We need a bracket that holds the fixed end of an energy chain behind a robot tool's main plate. Take as datum the point on the plate's rear face midway between its two screws.

- Plate: two M6 screws come through from the front, 20 mm above and below the datum, and stand 11.5 mm out of the rear face.
- Chain: its end plate, 92 mm high and 28 mm deep, lies against a plane 8 mm to the right of the datum and square to the plate. Its two M5 screws sit 74.2 mm behind the plate, 8 mm above and below the datum.
- A sensor hub ends 16 mm to the left of the datum. A power hub begins 38 mm below it.

The chain and its lines move at 400 mm/s; allow 50 N in any direction at the chain's screws. The tool works in a dry indoor cell. Make 12 a year.

The two screw patterns lie on faces at right angles, so a plain block joins them without a bend or weld. I mill it from 6061-T6, 16 mm thick, 60 mm high and 88 mm long.

The 16 mm thickness centres the M6 threads on the datum and puts the right face on the chain's plane. It also leaves 8 mm to the sensor hub. The M6 holes are 15 mm deep for screws that enter 11.5 mm. The M5 threads go right through the 16 mm.

The worst pull is sideways: 50 N × 74 mm = 3.7 N·m. At the root that gives 3,700 / (60 × 16² / 6) = 1.4 MPa. The screws see about 3,700 / 8 = 460 N between them, a small load for two M6. At 88 mm the block reaches 14 mm past the chain's screws and backs most of its end plate.

CAD program (FreeCAD, mm):

```python
"""Chain anchor."""

import math
import FreeCAD as App
import Part
from FreeCAD import Vector

LEFT = Vector(-1, 0, 0)
BACK = Vector(0, 1, 0)
MAIN_Y = 100
MAIN_T = 20
MAIN_BACK = MAIN_Y + MAIN_T
SEAT_DEEP = 1
BLOCK_H = 28
RAIL_Y = MAIN_Y + SEAT_DEEP
BANK_T = 16
BANK_Y = RAIL_Y - BLOCK_H - BANK_T
WIDE = dict(pitch=35, stop=30)
WIDE_SCREWS = 8
WIDE_FRONT = 62
WIDE_Y = WIDE_FRONT + WIDE["pitch"] / math.sin(math.radians(WIDE["stop"] / 2))
WIDE_OFFSET = BANK_Y + BANK_T / 2 - WIDE_FRONT
ANCHOR_T, ANCHOR_L, ANCHOR_H, ANCHOR_SCREWS = 16, 88, 60, 20


def drill(shape, d, points, way, depth):
    return shape.cut([Part.makeCylinder(d / 2, depth, Vector(*p), way) for p in points])


anchor = Part.makeBox(ANCHOR_T, ANCHOR_L, ANCHOR_H, Vector(-ANCHOR_T / 2, 0, -ANCHOR_H / 2))
anchor = drill(anchor, 6, [(0, 0, s * ANCHOR_SCREWS) for s in (-1, 1)], BACK, 15)
anchor = drill(anchor, 5, [(ANCHOR_T / 2, WIDE_Y - WIDE_OFFSET - MAIN_BACK, s * WIDE_SCREWS) for s in (-1, 1)], LEFT, ANCHOR_T)

result = anchor
Part.show(result)
```
